At the right end of a probe bridge this part supports a hand-turned screw and two 12 mm guide rods, whose axes lie 20 mm before and behind the screw's and 4 mm below it. The screw comes with a 6 x 19 x 6 bearing, flush with this part's inner face, on its 6 mm journal, which reaches 13.5 mm past that face; its far end is already fixed endwise, and its setting must not drift. Below, a leg 22 x 60 mm across has its top 14 mm under the screw's axis, with 9 mm screw holes at 22.5 mm and 4 mm dowels standing up 6 mm at 13 mm, before and behind; a carriage's stop pin can strike the inner face with 300 N, 10 mm in front of the axis and 9 below. Ten a year, indoors.

The screw is located at its other end, so here the bearing must be free to slide. Its seat is 19 mm H7 and 6.5 mm deep, which leaves 0.5 mm behind the 6 mm ring. A blind 16 mm bore behind it clears the screw's tail.

I mill the block from 6061, 22 x 60 x 30 mm, to match the leg's top. An M4 thread comes down on the tail 11 mm from the inner face. A nylon-tipped screw there gives the drag that keeps the setting.

The rod sockets are only 5 mm deep, because M8 threads for the leg's screws rise close behind them; 2 mm of wall remains. An M3 set screw from above holds each rod. The dowel holes are 4.02 mm, so the block slips over the dowels.

The stop pin lands on solid face, clear of the bearing's bore: 300 N on about 8 mm² is 37 MPa.

CAD program (build123d, mm):

```python
"""Right end block. The screw's axis is the x axis, the inner face lies at x = -11, and the front looks toward -y.

LEG_TOP, BLOCK_TOP, SCREW_Z and ROD_Z are heights from an axis 48 mm below the screw's.
"""

import math
from build123d import *

UP = (0, 0, 1)
DOWN = (0, 0, -1)
LEFT = (-1, 0, 0)
SIDES = (-1, 1)  # left, right
PITCH = {2.5: 0.45, 3: 0.5, 4: 0.7, 5: 0.8, 6: 1, 8: 1.25}
TAP_DRILL = {2.5: 2.05, 3: 2.5, 4: 3.3, 5: 4.2, 6: 5, 8: 6.8}
CLEAR = {2.5: 2.9, 3: 3.4, 4: 4.5, 5: 5.5, 6: 6.6, 8: 9}
LEAD = 0.5  # chamfer on bores and shaft ends
SLIP = 0.02  # is added to a hole that slips over a dowel
DOWEL, DOWEL_DRILL, DOWEL_DEPTH = 4, 3.8, 6  # ISO 8734
DOWEL_SLIP = DOWEL + SLIP
BLOCK_T = 22
BLOCK_D = 60
LEG_TOP = 34
BLOCK_TOP = 64
BLOCK_SCREW_Y = 22.5
BLOCK_DOWEL_Y = 13
SCREW_Z, ROD_Y, ROD_Z, ROD_D = 48, 20, 44, 12
ROD_SOCKET, ROD_SCREW = 5, 3  # from the blocks' inner faces
SCREW_BEARING = (6, 19, 6, 10.2)  # 626
SCREW_SEAT, SCREW_SHOULDER_D = SCREW_BEARING[1], 16  # H7: the blocks slide over the outer rings
SCREW_FLOAT = 0.5  # behind the right bearing
TAIL_ROOM = 14.5


def at(point, way=UP, across=None):
    """A place whose z axis points along way."""
    return Plane(point, x_dir=across, z_dir=way).location


def mouths(way, *points):
    """Places on a face that looks along way."""
    return Locations(*[at(point, way) for point in points])


class Turned(BasePartObject):
    """A body of revolution about z, from its outline of (diameter, z)."""

    def __init__(self, *outline, mode=Mode.ADD):
        section = Face(Wire.make_polygon([(d / 2, 0, z) for d, z in outline]))
        super().__init__(Solid.revolve(section, 360, Axis.Z), mode=mode)


class Bore(Turned):
    """A hole down from its mouth, in steps of (diameter, depth), with a lead-in and a drill's point if wanted."""

    def __init__(self, *steps, lead=0, point=False):
        outline, top = [(0, 0)] + [(steps[0][0] + 2 * lead, 0)] * bool(lead), lead
        for d, depth in steps:
            outline += [(d, -top), (d, -depth)]
            top = depth
        tip = steps[-1][0] / 2 / math.tan(math.radians(59)) * point
        super().__init__(*outline, (0, -top - tip), mode=Mode.SUBTRACT)


def tapped(d, depth):
    """A blind thread, drilled two pitches deeper."""
    Bore((d, depth), (TAP_DRILL[d], depth + 2 * PITCH[d]), point=True)


def dowel_hole(d, depth=DOWEL_DEPTH):
    """Blind and reamed, and drilled a little deeper."""
    Bore((d, depth), (DOWEL_DRILL, depth + 1), lead=0.3, point=True)


def block(xs, ys, zs, mode=Mode.ADD):
    """A box between these faces."""
    with Locations(tuple(sum(pair) / 2 for pair in (xs, ys, zs))):
        Box(*(abs(b - a) for a, b in (xs, ys, zs)), mode=mode)


def both(size):
    return -size / 2, size / 2


side = 1

inner, way = -side * BLOCK_T / 2, (-side, 0, 0)
top, bottom, rod = BLOCK_TOP - SCREW_Z, LEG_TOP - SCREW_Z, ROD_Z - SCREW_Z
with BuildPart() as end:
    block(both(BLOCK_T), both(BLOCK_D), (bottom, top))
    with mouths(way, (inner, 0, 0)):
        Bore((SCREW_SEAT, SCREW_BEARING[2] + SCREW_FLOAT), (SCREW_SHOULDER_D, TAIL_ROOM), lead=LEAD)  # seat for a 626
    if side < 0:
        with mouths(LEFT, (-inner, 0, 0)):
            Bore((SCREW_SEAT, BLOCK_T), lead=LEAD)  # only in a left block, which holds two bearings and a spacer
        with mouths(DOWN, (0, 0, bottom)):
            Bore((4, -bottom))  # only in a left block: M4 set screw that holds the spacer
    else:
        with mouths(UP, (0, 0, top)):
            Bore((4, top))  # M4 drag screw
    with mouths(way, *[(inner, s * ROD_Y, rod) for s in SIDES]):
        Bore((ROD_D, ROD_SOCKET), lead=LEAD)
    with mouths(UP, *[(inner + side * ROD_SCREW, s * ROD_Y, top) for s in SIDES]):
        Bore((CLEAR[3], 7), (3, top - rod))  # M3 set screws on the rods
    with mouths(DOWN, *[(0, s * BLOCK_SCREW_Y, bottom) for s in SIDES]):
        tapped(8, 14)
    with mouths(DOWN, *[(0, s * BLOCK_DOWEL_Y, bottom) for s in SIDES]):
        dowel_hole(DOWEL_SLIP, DOWEL_DEPTH + LEAD)

result = end.part
```
